On the feed side of a hand-cranked cable slitter, something has to line the cable up with the V roller and keep fingers off the point where it runs in. Please design that guide.

Cable is 1.5 to 18 mm across, and up to 21 mm where flattened. Its centre lies 66 mm plus 0.75 of its diameter above the base's top, midway between the lugs.

It mounts on two lugs with flat faces 11 mm square, centred 38.25 mm to each side and 61 mm up. Each has an M6 thread, with a screw and a 12 mm washer. Their faces stand 29 mm from the roller's axis, on the feed side, and the roller is 36 mm across. The bench lies 4 mm below the base's top, and the crank sweeps past 76 mm to the left.

A kink that catches pushes the guide toward the roller with 250 N, or 1,530 N if the crank is forced (200 × 82 / 10.7). Cable rubs on it, in dusty sheds. Yearly need: 4,000.

Cable centres lie only 67 to 82 mm up, so in a fixed plate the holes would run into each other. This plate slides instead, and brings a 3, 8, 13 or 22 mm hole to the cable's height. The holes are stacked with at least 2 mm of metal between them.

Two slots, 7 × 61 mm, ride on the M6 screws and give 55 mm of travel. Fully up, the 3 mm hole stands at 68 mm; the thinnest wire needs 67. Fully down, the plate stays 0.5 mm above the base's top. 

It is laser-cut from 6 mm 304 sheet, which has no coating for cable to rub off, and tumbled to dull the edges.

With its ends clamped, a 250 N snag gives 250 × 65.5 / 8 = 2,050 N mm on the 20 mm of metal left at the middle: 17 MPa if shared evenly. The forced crank sets the thickness: its 1,530 N gives 104 MPa, where 304 yields at about 210. In 2 mm sheet it would give 940 MPa and bend the plate.

The empty 22 mm hole would admit a finger, as would the 13 mm one, with the roller only 11 mm behind the lugs' faces. So a 304 tube, 110 mm long with a 1 mm wall, is welded over each on the outer side. The roller lies 110 + 6 + 2 + 11 = 129 mm from their mouths, beyond a finger's reach: ISO 13857 asks for 120 mm behind round openings of these sizes. The tubes stand 0.5 mm from each other and 1 mm from the 8 and 3 mm holes, so they are TIG-welded at their left and right sides only. A plug lines up each bore with its hole, and the mouths are deburred inside and out.

Fully up, the plate's lower edge stands 55.5 mm above the base's top, and a finger would pass under it to the roller. A fixed apron of 2 mm 304, 87 mm wide, closes that gap. It is clamped between plate and lugs by the same two screws, and hangs on them in round holes while the plate slides. It reaches from 1 to 62 mm above the base's top, and to 68 mm around the screws, so it laps the raised plate by 6.5 mm and stays under the cable, whose lower side is never below 66 mm.

The designer of the lugs and their screws is asked for M6 × 16: washer, plate and apron take 1.6 + 6 + 2 = 9.6 mm, which leaves 6.4 mm in the thread.

CAD program (OpenSCAD, mm):

```openscad
// Inlet plate, y up. Origin: the middle of its outer face, which slides from 33.5 to 88.5 mm above the base's top.
// Its tubes point away from the roller. The apron is a piece of its own, drawn behind the raised plate.

$fn = 96;

FRAME_W = 65.5;
LEG_OUT = FRAME_W / 2;
LUG_W = 11;
LUG_X = LEG_OUT + LUG_W / 2;
PLATE_T = 6; // holds when the crank is forced against a snag
INLET_W = 91;
INLET_H = 66;
INLET_R = 5;
INLET_SLOT_W = 7;
INLET_SLOT_L = 61;
FEED_HOLES = [[22, 9.5], [13, -10.5], [8, 26.5], [3, -20.5]]; // [diameter, height over the plate's middle]

// Tubes over the holes that admit a finger
FINGER_D = 12;
TUBE_L = 110;
TUBE_WALL = 1;

// Apron; heights count from the base's top
APRON_T = 2;
APRON_W = 87;
APRON_LOW = 1;
APRON_TOP = 62;
APRON_EAR_TOP = 68;
APRON_HOLE = 6.6;
LUG_H = 61;
PLATE_UP = 88.5; // the plate's middle, fully up
APART = 10; // only in the drawing: clamped, apron and plate touch

module rounded_rectangle(w, h, r) {
    offset(r = r)
        square([w - 2 * r, h - 2 * r], center = true);
}

// Upright slot, l is the overall length
module slot(l, w) {
    hull()
        for (side = [-1, 1])
            translate([0, side * (l - w) / 2])
                circle(d = w);
}

// Closes the gap under the raised plate, y from the base's top
module apron() {
    linear_extrude(height = APRON_T)
        difference() {
            translate([0, (APRON_LOW + APRON_EAR_TOP) / 2])
                rounded_rectangle(APRON_W, APRON_EAR_TOP - APRON_LOW, INLET_R);
            translate([-FRAME_W / 2, APRON_TOP])
                square([FRAME_W, INLET_H]);
            for (side = [-1, 1])
                translate([side * LUG_X, LUG_H])
                    circle(d = APRON_HOLE);
        }
}

translate([0, -PLATE_UP, PLATE_T + APART])
    apron();

// Plate and tubes; the tubes are drawn halfway into the plate, to join it
difference() {
    union() {
        linear_extrude(height = PLATE_T)
            difference() {
                rounded_rectangle(INLET_W, INLET_H, INLET_R);
                for (side = [-1, 1])
                    translate([side * LUG_X, 0])
                        slot(INLET_SLOT_L, INLET_SLOT_W);
            }
        for (hole = FEED_HOLES)
            if (hole[0] >= FINGER_D)
                translate([0, hole[1], -TUBE_L])
                    cylinder(d = hole[0] + 2 * TUBE_WALL, h = TUBE_L + PLATE_T / 2);
    }
    for (hole = FEED_HOLES)
        translate([0, hole[1], -TUBE_L - 1])
            cylinder(d = hole[0], h = TUBE_L + PLATE_T + 2);
}
```
